A robot's upper arm begins with a link that houses two joint drives at right angles. Origin: where the bend axis (Z) crosses the arm's line (X).

- Bend drive: body 66 mm, flange 78 mm with its front face at Z -7 and twelve M3 threads on a 72.5 mm circle. It goes in from +Z and ends at Z 53. A flat cover closes that end, held by eight M2 screws on an 82.2 mm circle. A 3 mm dowel stands 3.5 mm out of the flange's front face, on the threads' circle, 7.5 deg from +X towards +Y.
- The link before swings past at Z -28.5, over a radius of 44 mm.
- Roll drive: its ring, 71.98 mm across, lies at X 147 to 157, with twelve radial M3 threads at X 152. It goes in from +X and ends at X 89. A 3 mm key pin stands 1.2 mm out of the ring at X 152, 7.5 deg from +Y towards -Z.
- The next tube, 80 mm across, starts at X 162.
- Cables run inside, from one drive to the other.
- To zero each joint, a 3 mm gauge pin drops into a notch on each side of its seam: at the bend joint 80 deg from +X towards +Y, at the roll joint on the +Z side.
- Load: 41 N m held, 82 N m in the motor's peaks, and up to 110 N m when the bend drive's brake stops the arm.
- At most 100 mm across. Tooling must be cheap at 200 a year.

The cable way curves between two crossed bores, where no cutter reaches, so the link has to be cast. At 200 a year with little money for tools, that means sand casting, in A356 treated to T6. The bores and end faces are then machined, and the skin is powder coated.

The bend drive's barrel is 89 mm across at its middle plane and tapers by 1 deg towards both ends, so the pattern draws. Inside, a shoulder 10 mm thick centres the drive's 66 mm body. Screws pass through it from the front into the drive's flange.

The neck leaves the barrel with its underside at Z -22, clear of the link that swings past at -28.5. It then rounds out into an 80 mm tube, with walls of about 4 mm and a 6 mm fillet at the barrel. Its floor is thicker: 17 mm where it leaves the barrel, thinning to 5 mm at X 64. The foundry must chill or feed that spot, or it will shrink and turn porous.

The tube's end is bored to 72 mm, down to a seat for the roll drive's ring. That leaves 4 mm of wall, in which twelve countersunk M3 heads lie under the skin.

The model, in CadQuery:

```python
"""Shoulder barrel. Houses the bend drive in its barrel, and the roll drive in its tube.

A module is a joint drive.
"""

import math
import cadquery as cq

SEAM_3 = 162  # roll seam, from axis 2
SEAM_GAP, ROW_PITCH = 0.5, 20
BOSS_HIGH = 2.5  # the output stands this far out of the gear
SHOULDER_RING = 10
PLATE = 1.5
CASE_FLANGE = 4
BEARING_WIDE = 5
SPRING_LONG = 1.5
BOARD_AT = 16.5
DOWEL = 3
KEY_WAY = 3.1
KEY_WAY_OUT = 0.6
ZERO_NOTCH, ZERO_LONG, ZERO_SUNK = 3, 4, 0.5  # at a joint's zero, a gauge pin of 3 drops into a notch on each side of its seam
STOCK, DRAFT = 2, 1  # machining stock and draft of the castings
PITCH = {2: 0.4}
CLEAR = {3: 3.4}


class Module:
    """One size of joint module, and the shells that go round it."""

    def __init__(self, flange, gear, seat, screws, stack, offset, cap_screws):
        self.flange = flange
        self.gear = gear  # the gear's length
        self.seat = seat  # its flange's front face
        self.screws = screws  # in the mount ring, and in each radial row
        self.offset = offset  # output face to the middle plane of a barrel link
        self.cap_screws = cap_screws
        self.body = flange - 12
        self.pcd = flange - 5.5
        self.ring = flange + 4
        self.barrel = flange + 11
        self.tube = flange + 12
        self.room = flange + 0.6  # the bore that lets the flange in
        self.cap_pcd = flange + 4.2
        self.row = seat - SHOULDER_RING / 2
        self.seam = self.row - ROW_PITCH / 2
        self.stack_to = gear + 6 + stack
        self.rear_bearing = self.stack_to + 1  # it lies within the stator's end turns
        self.back = self.rear_bearing + BEARING_WIDE + SPRING_LONG
        self.board = self.back + BOARD_AT
        self.rim = self.board + 4


LARGE = Module(78, 36, 23, 12, 13, 30, 8)
MEDIUM = Module(68, 34, 20, 12, 10, 27, 8)
BEND_ZERO = 80  # where the zero notch lies round a barrel from the straight arm
ROUND = 0.552
# each row: x, half width, bottom, top, fullness below and above
NECK_SKIN = [
    (0, 35, -22, 44, 0.74, 0.8), (42, 36, -22, 44, 0.64, 0.7), (62, 37.5, -24, 43, 0.56, 0.63),
    (88, 41, -35, 41, 0.56, 0.58), (114, 40.7, -40, 40.3, 0.56, 0.56), (138, 40, -40, 40, ROUND, ROUND),
    (SEAM_3 + 6, 40, -40, 40, ROUND, ROUND),
]
NECK_ROOM = [
    (16, 29, -4, 40, 0.7, 0.74), (44, 31, -5, 40, 0.64, 0.69), (64, 33.4, -19, 39, 0.56, 0.62),
    (89, 37, -30.5, 37, 0.56, 0.58), (114, 36.7, -36, 36.3, 0.56, 0.56), (130, 36, -36, 36, ROUND, ROUND),
    (142, 32.5, -32.5, 32.5, ROUND, ROUND), (SEAM_3 + 24, 32.5, -32.5, 32.5, ROUND, ROUND),
]
BLEND = 6  # where a neck meets its barrel
ROW_MOUTH = 7.1
LEAD_IN = 0.4


def polar(radius, angle):
    return radius * math.cos(math.radians(angle)), radius * math.sin(math.radians(angle))


def lean(length, angle=DRAFT):
    return abs(length) * math.tan(math.radians(angle))


def turned(points):
    """A solid of revolution about Z."""
    return cq.Workplane("XZ").polyline(points).close().revolve(360, (0, 0), (0, 1))


def quarters(row):
    """The four curves of a row's section, from the top down its left side and up its right. They lean in from the widest line by the draft."""
    x, half, bottom, top, below, above = row
    curves = []
    for side, high, full, way in ((1, top, above, 1), (1, bottom, below, -1), (-1, bottom, below, 1), (-1, top, above, -1)):
        poles = [(0, high), (side * half * full, high), (side * (half - lean(high * (full - ROUND), 4)), high * full), (side * half, 0)]
        curves.append(cq.Edge.makeBezier([cq.Vector(x, y, z) for y, z in poles[::way]]))
    return curves


def sections(rows, count):
    """Faces at even steps, on curves that pass through the rows and never overshoot them."""
    steps = [math.dist((a[0], a[3] / 2), (b[0], b[3] / 2)) for a, b in zip(rows, rows[1:])]
    rates = [[(v - u) / h for u, v in zip(a, b)] for a, b, h in zip(rows, rows[1:], steps)]
    slopes = [rates[0], *([2 * p * q / (p + q) if p * q > 0 else 0 for p, q in zip(a, b)] for a, b in zip(rates, rates[1:])), rates[-1]]
    faces = []
    for i in range(count):
        s, k = i * sum(steps) / (count - 1), 0
        while k < len(steps) - 1 and s > steps[k]:
            s, k = s - steps[k], k + 1
        t, h = s / steps[k], steps[k]
        row = [(1 + 2 * t) * (1 - t) ** 2 * a + t * (1 - t) ** 2 * h * p + t * t * (3 - 2 * t) * b + t * t * (t - 1) * h * q
               for a, b, p, q in zip(rows[k], rows[k + 1], slopes[k], slopes[k + 1])]
        faces.append(cq.Face.makeFromWires(cq.Wire.assembleEdges(quarters(row))))
    return faces


def neck(rows, count):
    return cq.Workplane(obj=cq.Solid.makeLoft([f.outerWire() for f in sections(rows, count)]))


def tapped(d, depth):
    """A blind thread, with the tap drill three pitches deeper."""
    core, floor = (d - PITCH[d]) / 2, -depth - 3 * PITCH[d]
    return turned([(0, 1), (0, floor - lean(core, 20)), (core, floor), (core, -depth), (d / 2, -depth), (d / 2, 1)])


def countersunk(d, mouth, depth):
    r = CLEAR[d] / 2
    return turned([(0, 1), (0, -depth), (r, -depth), (r, r - mouth / 2), (mouth / 2 + 1, 1)])


def groove(wide, depth):
    """A way in from an end face, round at the origin and open along +X."""
    return (
        cq.Workplane()
        .moveTo(0, -wide / 2)
        .lineTo(wide + 1, -wide / 2)
        .lineTo(wide + 1, wide / 2)
        .lineTo(0, wide / 2)
        .threePointArc((-wide / 2, 0), (0, -wide / 2))
        .close()
        .extrude(depth)
        .val()
    )


m = LARGE
inner = MEDIUM  # the roll module at the far end

# the barrel, drafted both ways from the middle plane, with the neck that leads to the next roll tube
r, low, high = m.barrel / 2, -m.offset - 8, m.rim - m.offset + 10
barrel = turned([(0, high), (0, low), (r - lean(low), low), (r, 0), (r - lean(high), high)])
link = (
    neck(NECK_SKIN, 22)
    .union(barrel)
    .edges(cq.selectors.BoxSelector((10, -50, -30), (60, 50, 50), boundingbox=True))
    .fillet(BLEND)
)

# the core of the barrel with its prints; these taper away from the middle plane
bore, pilot = m.room / 2 - STOCK * 0.75, m.body / 2 - STOCK
core = (
    cq.Workplane("XZ", origin=(0, 0, -m.offset))
    .moveTo(0, BOSS_HIGH - 18)
    .lineTo(pilot - 1, BOSS_HIGH - 18)
    .lineTo(pilot, BOSS_HIGH)
    .lineTo(pilot, m.seat + STOCK)
    .lineTo(bore - 2, m.seat + STOCK)
    .tangentArcPoint((bore, m.seat + STOCK + 2), relative=False)
    .lineTo(bore, m.rim)
    .lineTo(bore - 1, m.rim + 18)
    .lineTo(0, m.rim + 18)
    .close()
    .revolve(360, (0, 0), (0, 1))
)
link = link.cut(neck(NECK_ROOM, 26).union(core))

# what is cut from the barrel: both ends, the bore, and the shoulder with its pilot
wide, ring = m.barrel / 2 + BLEND + 1, m.seat - SHOULDER_RING
barrel_seat = turned([
    (0, BOSS_HIGH - 16), (wide, BOSS_HIGH - 16), (wide, BOSS_HIGH), (m.room / 2, BOSS_HIGH),
    (m.room / 2, ring), (m.body / 2, ring), (m.body / 2, m.seat - LEAD_IN), (m.body / 2 + LEAD_IN, m.seat),
    (m.room / 2, m.seat), (m.room / 2, m.rim - 0.3), (m.room / 2 + 0.3, m.rim),
    (wide, m.rim), (wide, m.rim + 14), (0, m.rim + 14),
])
link = link.cut(barrel_seat.translate((0, 0, -m.offset)))

shoulder = cq.Workplane(origin=(0, 0, m.seat - m.offset))
mount_holes = (
    shoulder.polarArray(m.pcd / 2, 180 / m.screws, 360, m.screws)
    .circle(CLEAR[3] / 2)
    .extrude(-SHOULDER_RING - 1)
)
flange_dowel = (
    cq.Workplane(origin=(0, 0, m.seat - m.offset))
    .pushPoints([polar(m.pcd / 2, 90 / m.screws)])
    .circle(KEY_WAY / 2)
    .extrude(-SHOULDER_RING - 1)
)
cap_thread = tapped(2, 5).val()
cap_holes = (
    cq.Workplane(origin=(0, 0, m.rim - m.offset))
    .polarArray(m.cap_pcd / 2, 180 / m.cap_screws, 360, m.cap_screws)
    .eachpoint(lambda loc: cap_thread.moved(loc), True)
)
link = link.cut(mount_holes).cut(flange_dowel).cut(cap_holes)

# the zero notch of the bend joint, in the barrel's rim
bend_notch = cq.Location((0, 0, BOSS_HIGH - m.offset), (0, 0, 1), BEND_ZERO) * cq.Location((m.barrel / 2 - 2 * ZERO_SUNK, 0, 0))
link = link.cut(groove(ZERO_NOTCH, ZERO_LONG).moved(bend_notch))

# what is cut from the tube's end for the roll module
tube_place = cq.Location(cq.Plane(origin=(SEAM_3 + inner.seam, 0, 0), xDir=(0, 0, 1), normal=(-1, 0, 0)))
end, deep = inner.seam + SEAM_GAP / 2, inner.gear + PLATE + CASE_FLANGE + 4
roll_seat = turned([
    (0, end - 12), (inner.tube / 2 + 3, end - 12), (inner.tube / 2 + 3, end),
    (inner.ring / 2 + LEAD_IN, end), (inner.ring / 2, end + LEAD_IN), (inner.ring / 2, inner.seat),
    (inner.room / 2, inner.seat), (inner.room / 2, deep), (0, deep),
])
link = link.cut(roll_seat.val().moved(tube_place))

# the row of radial screws
screw = countersunk(3, ROW_MOUTH, 6).val()
for k in range(inner.screws):
    place = cq.Location((0, 0, 0), (0, 0, 1), 360 * k / inner.screws) * cq.Location((inner.tube / 2, 0, inner.row), (0, 1, 0), 90)
    link = link.cut(screw.moved(tube_place * place))

# the key's way and the zero notch on this side of the roll seam
key_angle = 90 + 90 / inner.screws  # a key pin stands in its row of screws, a quarter of their pitch from one
key_place = cq.Location((0, 0, end), (0, 0, 1), key_angle) * cq.Location((inner.ring / 2 + KEY_WAY_OUT, 0, 0), (0, 0, 1), 180)
zero_place = cq.Location((inner.tube / 2 - ZERO_SUNK, 0, end))
link = link.cut(groove(KEY_WAY, (ROW_PITCH + DOWEL + SEAM_GAP) / 2).moved(tube_place * key_place))
link = link.cut(groove(ZERO_NOTCH, ZERO_LONG).moved(tube_place * zero_place))

result = link
```
